A crawler's three axles on each side are linked by a row of spur gears. This one passes torque along the row; 1,200 are needed a year.

It meshes on both sides with gears of 35 teeth, module 1.25, 20° pressure angle, each 43.75 mm away. Measured from the crawler's middle plane, their teeth lie from 70 to 79. It turns on a ball bearing of 10 × 22 × 6, from 71 to 77, whose inner ring sits on a fixed pin. The side plate's face is at 80, and a fixed boss 13 across stands up from it to 77.

If only the last wheel grips, the row carries 7.6 N m, and 14 at the peak. The gears run in grease in a closed bay, in both directions.

The centre distance and the mating module leave one answer for the teeth: 43.75 / 1.25 = 35. The tips are then 46.25 across.

What needs deciding is strength. 7.6 N m at a 21.9 radius is 347 N on a tooth. Over a 9 mm face the contact stress is 475 × √(2 × 347 / (9 × 43.75)) = 630 MPa, and about 860 at the peak. That rules out soft steel, so the blank is turned from 42CrMo4, hobbed and induction-hardened.

The bearing's outer ring turns with the gear, so it is pressed into a 21.99 seat, ground after hardening. A 2 mm lip on the plate side stops it at 77. The lip's bore is 19, which touches only the outer ring and clears the 13 boss by 3 all round. Some 9 mm of steel remain between seat and tooth roots.

CAD program (build123d, mm):

```python
"""Idler gear."""

import math
from build123d import *

CUT = Mode.SUBTRACT
MODULE, TEETH, BACKLASH = 1.25, 35, 0.1
GEAR_Y = (70, 79)
KEY_W = 5
KEYWAY_TO = 9.8
HULL_HALF = 77


def outline(points):
    """A closed wire through corners (u, v) or (u, v, radius)."""
    corners = []
    for before, here, after in zip(points[-1:] + points[:-1], points, points[1:] + points[:1]):
        p, radius = Vector(*here[:2]), here[2] if len(here) > 2 else 0
        a, b = (Vector(*before[:2]) - p).normalized(), (Vector(*after[:2]) - p).normalized()
        half = math.radians(a.get_angle(b)) / 2
        run = radius / math.tan(half)
        corners.append((p + a * run, p + (a + b).normalized() * (radius / math.sin(half) - radius), p + b * run) if radius else (p, None, p))
    edges = []
    for (start, middle, end), following in zip(corners, corners[1:] + corners[:1]):
        edges += [Edge.make_three_point_arc(start, middle, end)] if middle is not None else []
        edges.append(Edge.make_line(end, following[0]))
    return Wire(edges)


def box(u0, u1, v0, v1, radius=0):
    return [(u0, v0, radius), (u1, v0, radius), (u1, v1, radius), (u0, v1, radius)]


def on(axis, at):
    """The sketch plane across an axis: (y, z) across X, (x, z) across Y, (x, y) across Z."""
    return {"X": Plane.YZ.offset(at), "Y": Plane.XZ.offset(-at), "Z": Plane.XY.offset(at)}[axis]


def way(axis, sign=1):
    return Vector(*(sign * (axis == name) for name in "XYZ"))


def prism(sketch, axis, start, end, mode=Mode.ADD):
    """Extrudes a face or a list of corners from one station to another."""
    face = Face(outline(sketch)) if isinstance(sketch, list) else sketch
    return extrude(on(axis, start) * face, abs(end - start), dir=way(axis, math.copysign(1, end - start)), mode=mode)


def turned(profile, mode=Mode.ADD, axis="Z"):
    """Revolves corners (radius, station)."""
    plane = Plane.XZ if axis == "Z" else Plane((0, 0, 0), (0, 1, 0), (0, 0, -1))
    return revolve(plane * Face(outline(profile)), Axis((0, 0, 0), way(axis)), mode=mode)


def half_tooth(module, teeth, backlash, radius):
    """The angle of half a 20 degree involute tooth at a radius."""
    pitch = module * teeth / 2
    involute = lambda r: math.tan(a := math.acos(min(pitch * math.cos(math.radians(20)) / r, 1))) - a
    return math.pi / 2 / teeth - backlash / 2 / pitch + involute(pitch) - involute(radius)


def toothed(module, teeth, backlash):
    """An involute gear's face, with a tooth on +X."""
    pitch = module * teeth / 2
    root, tip = pitch - 1.25 * module, pitch + module
    half = lambda r: half_tooth(module, teeth, backlash, r)
    at = lambda r, a: Vector(r * math.cos(a), r * math.sin(a))
    edges, step = [], 2 * math.pi / teeth
    for a in (k * step for k in range(teeth)):
        edges += [Edge.make_three_point_arc(*(at(r, a - half(r)) for r in (root, pitch, tip))), Edge.make_line(at(tip, a - half(tip)), at(tip, a + half(tip))),
                  Edge.make_three_point_arc(*(at(r, a + half(r)) for r in (tip, pitch, root))), Edge.make_line(at(root, a + half(root)), at(root, a + step - half(root)))]
    return Face(Wire(edges))


def tip_d(module, teeth):
    return module * (teeth + 2)


def keyway(start, end):
    prism(box(0, KEYWAY_TO, -KEY_W / 2, KEY_W / 2), "Z", start, end, CUT)


IDLER_SEAT = 21.99
IDLER = [(11.5, GEAR_Y[0]), (tip_d(MODULE, TEETH) / 2, GEAR_Y[0]), (tip_d(MODULE, TEETH) / 2, GEAR_Y[1]), (9.5, GEAR_Y[1]), (9.5, HULL_HALF), (IDLER_SEAT / 2, HULL_HALF), (IDLER_SEAT / 2, GEAR_Y[0] + 0.5)]
profile = IDLER
module = MODULE
teeth = TEETH
backlash = BACKLASH
span = GEAR_Y
keyed = None

with BuildPart() as gear:
    turned(profile)
    prism(Face(Wire.make_circle(tip_d(module, teeth)), [toothed(module, teeth, backlash).outer_wire()]), "Z", *span, CUT)
    if keyed:
        keyway(*keyed)

result = gear.part
```
